Please design the insulating carrier for a charger's three terminals, 20,000 a year.

Datum: top of a live 1.5 mm copper plate, midway between its 8.5 mm holes at x ±48.4. An insulating pad lies below.
- Mounting: earthed M5 screws rise through the holes. Locknuts (13.4 mm flange, 8 mm hexagon) clamp carrier and plate at 2.5 N m, by socket from above.
- Studs: along y, at x 0 and ±25.4, z 19.2. Each has a 6.2 mm square neck from y -1.5 to 1.5, then a 7 mm square head to y 4. Each sees 2 N m and a 50 N forward pull.
- Straps: already soldered, in front of y -1.5. They pass back below z 11.1 with a 0.8 mm inside bend.

Hands press 150 N down or 100 N rearward on top. Expect 70 °C and damp; UL 94 V-0 and a 500 V AC test apply. Height limit: 28 mm.

Three stud seats, two feet and the screw insulation in one piece call for a moulding, here in V-0 PA6.

A beam 4 mm thick and 13.7 mm high stands flat against the straps. Its lower front edge has a 2 mm radius to clear their bend. A haunched shelf stiffens it, but at 100 N on damp nylon the studs still move about 1 mm. Sloping legs lead to the feet.

Stepped square seats, 0.1 mm tight, stop the studs turning. Bosses deepen the nylon to 5.5 mm there.

Each foot is a 14.2 mm cup with a flat 2.8 mm floor, so the locknut's clamp of about 2,500 N spreads to 21 MPa. The outer rim is low for the socket. Below, a 7.9 mm spigot keeps the screw off the live plate. At 1.3 mm long it clears the pad; its play lets the nylon swell.

Draft is 0.6°, with slides for the beam's front and the seats.

CAD program (CadQuery, mm):

```python
"""Bridge. Origin: midway between the feet, on their undersides."""

import cadquery as cq
from math import radians, tan

PLATE_T = 1.5
PLATE_HOLE_D = 8.5  # takes a spigot, and leaves copper under the locknut's flange
STUD_PITCH, STUD_Z = 25.4, 19.2  # heights count from the plate's top
STUD_XS = (-STUD_PITCH, 0, STUD_PITCH)
BEAM_T, BEAM_TOP, BEAM_L, BEAM_EDGE_R = 4, 25.2, 71, 2
BRIDGE_Y = 1.5  # the feet stand so far behind the beam's front, which is over the plate's centre line
LEG_SLOPE = tan(radians(26))
SHELF_Z, SHELF_T = 11.5, 2  # stiffens the beam from behind
SHELF_TOP = SHELF_Z + SHELF_T
HAUNCH_TOP, HAUNCH_RUN = 15.2, 3  # the shelf swells to the beam's thickness, against bending and twist
FOOT_PITCH, FOOT_D, RIM_Z = 96.8, 17.5, 5.3
CUP_D, CUP_ROOT_R = 14.2, 0.3  # the locknut's flange lies flat on the floor
FLOOR_T = 2.8
FOOT_X, FOOT_WALL = FOOT_PITCH / 2, (FOOT_D - CUP_D) / 2
SHOULDER_X = FOOT_X - (SHELF_TOP - RIM_Z) * LEG_SLOPE
SCREW_HOLE_D = 5.5  # ISO 273 medium for M5
SPIGOT_PLAY = 0.6  # lets the nylon swell between the feet
SPIGOT_D, SPIGOT_H = PLATE_HOLE_D - SPIGOT_PLAY, PLATE_T - 0.2  # keeps the screw off the live plate
DRAFT, ROOT_R = 0.6, 1
LEAN = tan(radians(DRAFT))
SHELF_BACK = FOOT_D / 2 + SHELF_TOP * LEAN  # in line with the backs of the feet
KNEE_X = BEAM_L / 2 + (BEAM_TOP - SHELF_TOP) * LEG_SLOPE
HEAD_AF, HEAD_H, HEAD_R = 7, 2.5, 0.6  # square head
NECK_AF, NECK_L, NECK_R = 6.2, 3, 0.5  # square neck, whose end backs the strap with steel
BOSS_W, BOSS_TOP, BOSS_R = 11, 24.2, 0.8  # behind the beam, round each head
SEAT_PRESS = 0.1  # across the flats
SEAT_CRUSH = 0.1  # the nut draws the head so far into the nylon before the neck meets the strap
SEAT_L = NECK_L + HEAD_H


def both_sides(*half):
    """The corners of an outline that is symmetric in x, from those of its right half."""
    return [*half, *[(-x, z) for x, z in reversed(half)]]


def stud_seats():
    """The stepped square holes in the bridge."""
    seats = cq.Workplane()
    for flats, radius, start in ((NECK_AF, NECK_R, 0), (HEAD_AF, HEAD_R, NECK_L + SEAT_CRUSH)):
        seats = seats.union(
            cq.Workplane("XZ", origin=(0, start - BRIDGE_Y, 0))
            .pushPoints([(x, STUD_Z) for x in STUD_XS])
            .rect(flats - SEAT_PRESS, flats - SEAT_PRESS)
            .extrude(start - SEAT_L)
            .edges("|Y")
            .fillet(radius - SEAT_PRESS / 2)
        )
    return seats


front, back = -BRIDGE_Y, BEAM_T - BRIDGE_Y
wall_x = FOOT_X - FOOT_D / 2 + FOOT_WALL / 4  # the leg ends in the foot's wall
heel_z = SHELF_Z - (wall_x - BEAM_L / 2) / LEG_SLOPE

# Beam, haunch and legs: flat in front for the straps, drafted behind
section = (
    cq.Workplane("YZ")
    .polyline([
        (front, 0), (back - SHELF_TOP * LEAN, 0), (back, SHELF_TOP),
        (SHELF_BACK, SHELF_TOP), (SHELF_BACK - HAUNCH_RUN, HAUNCH_TOP), (back, HAUNCH_TOP),
        (back - (BEAM_TOP - HAUNCH_TOP) * LEAN, BEAM_TOP), (front, BEAM_TOP),
    ])
    .close()
    .extrude(FOOT_X, both=True)
)
bridge = (
    cq.Workplane("XZ")
    .polyline(both_sides((BEAM_L / 2, SHELF_Z), (wall_x, heel_z), (KNEE_X, SHELF_TOP), (BEAM_L / 2, BEAM_TOP)))
    .close()
    .extrude(FOOT_D, both=True)
    .intersect(section)
)
bridge = bridge.edges("|X").edges("<Y").edges("<Z").fillet(BEAM_EDGE_R)

# Shelf and feet, drafted down from the shelf's top
shelf = (
    cq.Workplane("XY", origin=(0, (SHELF_BACK + back / 2) / 2, SHELF_TOP))
    .rect(FOOT_PITCH - FOOT_WALL, SHELF_BACK - back / 2)
    .extrude(-SHELF_T, taper=DRAFT)
)
feet = cq.Workplane().rarray(FOOT_PITCH, 1, 2, 1).circle(FOOT_D / 2).extrude(SHELF_TOP, taper=-DRAFT)
bridge = bridge.union(shelf).union(feet)

# The feet fall away to a low rim, which leaves room for a socket
socket_room = (
    cq.Workplane("XZ")
    .polyline([(SHOULDER_X, SHELF_TOP), (FOOT_X, RIM_Z), (FOOT_X + FOOT_D, RIM_Z), (FOOT_X + FOOT_D, SHELF_TOP)])
    .close()
    .extrude(FOOT_D, both=True)
)
bridge = bridge.cut(socket_room).cut(socket_room.mirror("YZ"))

# Cups, spigots and screw holes
cups = (
    cq.Workplane("XY", origin=(0, 0, FLOOR_T))
    .rarray(FOOT_PITCH, 1, 2, 1)
    .circle(CUP_D / 2)
    .extrude(BEAM_TOP, taper=-DRAFT)
)
spigots = cq.Workplane().rarray(FOOT_PITCH, 1, 2, 1).circle(SPIGOT_D / 2).extrude(-SPIGOT_H, taper=DRAFT)
screw_holes = (
    cq.Workplane("XY", origin=(0, 0, -SPIGOT_H))
    .rarray(FOOT_PITCH, 1, 2, 1)
    .circle(SCREW_HOLE_D / 2)
    .extrude(RIM_Z, taper=-DRAFT)
)
bridge = bridge.cut(cups).union(spigots).cut(screw_holes)

# Root radii in the cups and between beam and haunch
floors = bridge.edges("%CIRCLE").filter(lambda e: abs(e.Center().z - FLOOR_T) < 0.1)
bridge = floors.edges(cq.selectors.RadiusNthSelector(-1)).fillet(CUP_ROOT_R)
bridge = bridge.edges(cq.selectors.NearestToPointSelector((0, back, HAUNCH_TOP))).fillet(ROOT_R)

# Bosses, which also brace the beam on the shelf, and the studs' seats
boss = (
    cq.Workplane("XY", origin=(0, front + SEAT_L - HEAD_H / 2, SHELF_TOP))
    .placeSketch(cq.Sketch().rect(BOSS_W, HEAD_H).vertices().fillet(BOSS_R))
    .extrude(BOSS_TOP - SHELF_TOP, taper=DRAFT)
)
for x in STUD_XS:
    bridge = bridge.union(boss.translate((x, 0, 0)))

result = bridge.cut(stud_seats())
```
